- Side wall between a grinder's wet room and the dry room of its wheel head.
- Datum: the bed's mid-depth and its pads' top; (depth, height) in mm, front negative.
- Wheel spindle: (-118, 220), swinging 15.75 to the front and 14.25 to the back. Its 112 mm flange enters through the wall from the dry side.
- A bought wiper grips the opening's edge and stands 1.5 mm into the opening; it suits 2 mm sheet. A gutter outside, floor at 84, must drain inward.
- Bed: M6 threads at ±170, 12 mm outside the wall, on a pad 22 mm wide.
- Wet room's pan: front -293, sill (-280, 186), back 110. Motor air crosses behind it, up to 275.
- Dry-room cover, to be met flush: (275, 425), (-73, 425), (-256, 292), (-275, 115), the middle two rounded by 140 and 390.
- Rear band: from 195 to 302, top 455.
- Hood stay: M5 screw at (0, 365).
- Lower skins: top at 15, beyond ±255.
- Water and slurry; 40 a year.

This wall has to let a swinging spindle through and still keep the water on one side.

- **Material and process:** 1.9 mm 304 stainless, laser cut, with one fold, then pickled. The gauge suits the wiper's grip.
- **Spindle opening:** a slot of 152 x 122 mm. The 112 mm flange clears the bare edge by at least 4.25 mm all round, at either end of the swing; with the wiper on, 2.75 mm is left.
- **Gutter drain:** a slot of 30 x 6 mm, its lower edge level with the gutter's floor, so what gets past the wiper runs back in.
- **Foot:** turned 24 mm outward, with two 7 mm holes. The bed screws therefore stay in the dry room, and no screw pierces the wet floor.
- **Air:** an opening of 135 x 240 mm lies behind the pan's back, with 15 mm of sheet left between them.
- **Outline:** the edge follows the cover, the pan's front and the rear band, so one sheet closes all three. Its lower corners step up to 16 mm to clear the skins.
- **Stay:** a 5.2 mm hole takes its screw.

CAD program (OpenSCAD, mm):

```openscad
// Left chamber wall.

$fn = 180;

INOX = 1.9;  // stainless
FRONT = -275;
BACK = 275;
SEAM_Z = 895;
TOP_Z = 1305;
BROW_H = 310;  // from the crease to the top
BROW_LEAN = 6;
BROW_KNEE = 54;
BROW_RUN = 178;
BROW_R = 390;
CROWN_R = 140;
HOOD_FRONT = FRONT - 18;
HOOD_TOP = 1335;
HOOD_LEAN = 10;
HOOD_LIP_Z = 1069;
HINGE_Y = 192;
CHAMBER_BACK = 302;
BACK_T = 2.66;  // the rear band's sheet; sets the radius of the corners that follow it
WET_BACK = 110;
WALL_BOLT_YS = [-170, 170];
WALL_FOOT = 24;
GUTTER_Z = 962;
GUTTER_DRAIN = [30, 6];
SILL_GAP = 3;
STAY_Y = 0;
STAY_ZS = [1318, 1245];
BED_Y = 240;
PAD_Z = 880;
SWING = 15;
AXIS_Z = 1100;
WORK_Y = -20;
OFFSET = 98;
WHEEL_Y = WORK_Y - OFFSET;
SLINGER_D = 112;
SLOT_H = SLINGER_D + 10;

CREASE_Z = TOP_Z - BROW_H;
CAP_Y = HINGE_Y + 3;
SILL_Z = HOOD_LIP_Z - SILL_GAP;

foot = WALL_BOLT_YS[1] + 25;
low = PAD_Z + 2 * INOX;
eps = 0.01;
ARC_STEPS = 40;

function heading(a, b) = atan2(b[1] - a[1], b[0] - a[0]);
function polar(r, angle) = r * [cos(angle), sin(angle)];

// The points of corner p between its neighbours a and b.
function corner(a, p, b) =
    len(p) < 3 ? [p] :
    let (
        way = heading(a, p),
        turn = (heading(p, b) - way + 540) % 360 - 180,
        aside = 90 * sign(turn),
        centre = [p[0], p[1]] + polar(p[2] / cos(turn / 2), way + turn / 2 + aside)
    )
    [for (i = [0:ARC_STEPS]) centre + polar(p[2], way + turn * i / ARC_STEPS - aside)];

// A closed flat shape along corners [u, v] or [u, v, radius].
module outline(path) {
    n = len(path);
    polygon([for (k = [0:n - 1]) each corner(path[(k + n - 1) % n], path[k], path[(k + 1) % n])]);
}

// The rolled front of the dry-room cover, from the flat top down to the crease.
function brow(front, top) =
    let (
        crease = top - BROW_H,
        knee_y = front + BROW_RUN * sin(BROW_LEAN),
        knee_z = crease + BROW_RUN * cos(BROW_LEAN)
    )
    [[knee_y + (top - knee_z) * tan(BROW_KNEE), top, CROWN_R], [knee_y, knee_z, BROW_R], [front, crease]];

// The hood's leaning front at a height.
function hood_y(z) = HOOD_FRONT + (z - CREASE_Z) * tan(HOOD_LEAN);

module slot(length, height) {
    hull()
        for (s = [-1, 1])
            translate([s * (length - height) / 2, 0])
                circle(d = height);
}

// The flat wall, in the machine's y and z.
module wall_profile() {
    difference() {
        union() {
            outline(concat([[BACK, CREASE_Z], [BACK, TOP_Z]], brow(FRONT, TOP_Z)));
            outline([
                [-BED_Y, low],
                [BED_Y, low],
                [BED_Y + 10, SEAM_Z + 1],
                [CHAMBER_BACK, SEAM_Z + 1, 2 * BACK_T],
                [CHAMBER_BACK, HOOD_TOP, 2 * BACK_T],
                [CAP_Y, HOOD_TOP, 2 * BACK_T],
                [CAP_Y, SILL_Z],
                [hood_y(SILL_Z), SILL_Z, 2 * INOX],
                [HOOD_FRONT, CREASE_Z],
                [HOOD_FRONT, SEAM_Z + 1, 2 * INOX],
                [-BED_Y - 10, SEAM_Z + 1]
            ]);
        }
        // air for the motors passes behind the wet room
        translate([(WET_BACK + BACK) / 2, AXIS_Z - 15])
            offset(r = 15)
                square([BACK - WET_BACK - 60, 210], center = true);
        translate([WHEEL_Y, AXIS_Z])
            slot(SLOT_H + 2 * SWING, SLOT_H);
        translate([WHEEL_Y, GUTTER_Z + INOX + GUTTER_DRAIN[1] / 2])
            slot(GUTTER_DRAIN[0], GUTTER_DRAIN[1]);
        translate([STAY_Y, STAY_ZS[1]])
            circle(d = 5.2);
    }
}

// The section of the bent foot, in x and z.
module foot_profile() {
    outline([
        [-WALL_FOOT, 0],
        [INOX, 0, 2 * INOX],
        [INOX, 10],
        [0, 10],
        [0, INOX, INOX],
        [-WALL_FOOT, INOX]
    ]);
}

difference() {
    union() {
        translate([0, 0, -PAD_Z])
            rotate([90, 0, 90])
                linear_extrude(INOX)
                    wall_profile();
        rotate([90, 0, 0])
            linear_extrude(2 * foot, center = true)
                foot_profile();
    }
    for (y = WALL_BOLT_YS)
        translate([-WALL_FOOT / 2, y, -eps])
            cylinder(d = 7, h = INOX + 2 * eps);
}
```
